In a resin meter a ball screw drives a thrust tube, and one part joins nut and tube and keeps the nut from spinning. That part slides in a square barrel, 60 mm across inside with 8 mm corner radii.

From the end that faces the motor: the ball nut's flange seats there, with its 28 mm body reaching 36 mm in and six M5 screws on a 38 mm circle, at 0, 45, 135, 180, 225 and 315 degrees. At the other end the tube screws in 15 mm, thread M24 x 1.5. The 16 mm screw passes through. Acetal buttons with 16 mm heads, 4.5 mm thick, and 6 x 5 mm stems run on the barrel's walls. Thrust is 1.4 kN in work and 8 kN at the motor's peak, with 7.1 N m of torque. Every millimetre of length makes the barrel longer. We build 12 a year.

Square inside square stops the turning, so I start from 50.8 mm square 6061 bar. With buttons on both sides it measures 59.8 mm, which leaves 0.1 mm of play a side. An extruded barrel and stock bar can each be off by more than that, so the button heads are left thick and faced to suit each barrel.

Each face has two buttons, 13 mm either side of its centreline and at 21 and 70 mm along. Whichever way the screw twists, four of them press on the walls: 7.1 / (4 x 0.013) = 137 N each, under 1 MPa on the acetal. The 49 mm between them along the axis keeps the tube straight.

The nut's bore is 37 mm deep, so the flange seats before the body bottoms. When the meter pushes, the flange bears straight on the end face and the M5 screws carry the torque and the pull of the return. The M24 thread is 16 mm deep, and an 18 mm passage clears the screw. All this fits in 82 mm. Each end is bored on the mill, and the stem holes are reamed in a jig.

CAD program (FreeCAD, mm):

```python
"""Nut carrier."""

import math
import FreeCAD as App
import Part
from FreeCAD import Vector

PX, NX, PY, NY, PZ, NZ = Vector(1, 0, 0), Vector(-1, 0, 0), Vector(0, 1, 0), Vector(0, -1, 0), Vector(0, 0, 1), Vector(0, 0, -1)
PITCH = {5: 0.8}  # ISO metric coarse
FINE = 1.5  # pitch of glands and large threads
LEAD_IN = 0.5


def plain(points, along, d, depth):
    return [Part.makeCylinder(d / 2, depth, p, along) for p in points]


def drilled_holes(points, along, d, depth, drill_d, drilled, flat=False):
    """Holes with a narrower drill hole beyond their depth."""
    tools = plain(points, along, d, depth) + plain(points, along, drill_d, drilled)
    if not flat:
        tools += [Part.makeCone(drill_d / 2, 0, 0.3 * drill_d, p + along * drilled, along) for p in points]
    return tools


def tapped(points, along, d, depth, pitch=None, flat=0):
    pitch = pitch or PITCH[d]
    drill_d = round(d - pitch + 0.001, 1)
    return drilled_holes(points, along, d, depth, drill_d, flat or round(depth + 3 * pitch, 1), bool(flat))


def reamed(points, along, d, depth):
    return drilled_holes(points, along, d, depth, d - 0.2, depth + 1.5)


def circle_of(radius, angles, z):
    return [Vector(radius * math.cos(math.radians(a)), radius * math.sin(math.radians(a)), z) for a in angles]


SCREW_PASSAGE = 18
NUT_D = 28
NUT_L = 36
NUT_PCD = 38
NUT_ANGLES = (0, 45, 135, 180, 225, 315)
CARRIER_L, CARRIER_W, TUBE_THREAD, TUBE_IN = 82, 50.8, 24, 15
SHOE_STEM = (6, 5)
SHOE_SPOTS = ((13, 21), (-13, 70))
CARRIER_HOLES = {
    "passage": plain([Vector(0, 0, 0)], PZ, SCREW_PASSAGE, CARRIER_L),
    "nut": tapped(circle_of(NUT_PCD / 2, NUT_ANGLES, 0), PZ, 5, 12),
    "tube": tapped([Vector(0, 0, CARRIER_L)], NZ, TUBE_THREAD, TUBE_IN + 1, FINE, flat=TUBE_IN + 5),
}
SHOE_HOLES = [
    reamed([Vector(-out.y * side, out.x * side, z) + out * (CARRIER_W / 2) for side, z in SHOE_SPOTS], out * -1, SHOE_STEM[0], SHOE_STEM[1] + 0.5)
    for out in (PX, PY, NX, NY)
]


def seat_bore(d, depth):
    """A bore with a lead-in at its mouth."""
    return [Part.makeCylinder(d / 2, depth), Part.makeCone(d / 2 + LEAD_IN, d / 2, LEAD_IN)]


carrier = Part.makeBox(CARRIER_W, CARRIER_W, CARRIER_L, Vector(-CARRIER_W / 2, -CARRIER_W / 2, 0))
for tools in [seat_bore(NUT_D, NUT_L + 1), *CARRIER_HOLES.values(), *SHOE_HOLES]:
    for tool in tools:
        carrier = carrier.cut(tool)

result = carrier.removeSplitter()
Part.show(result)
```
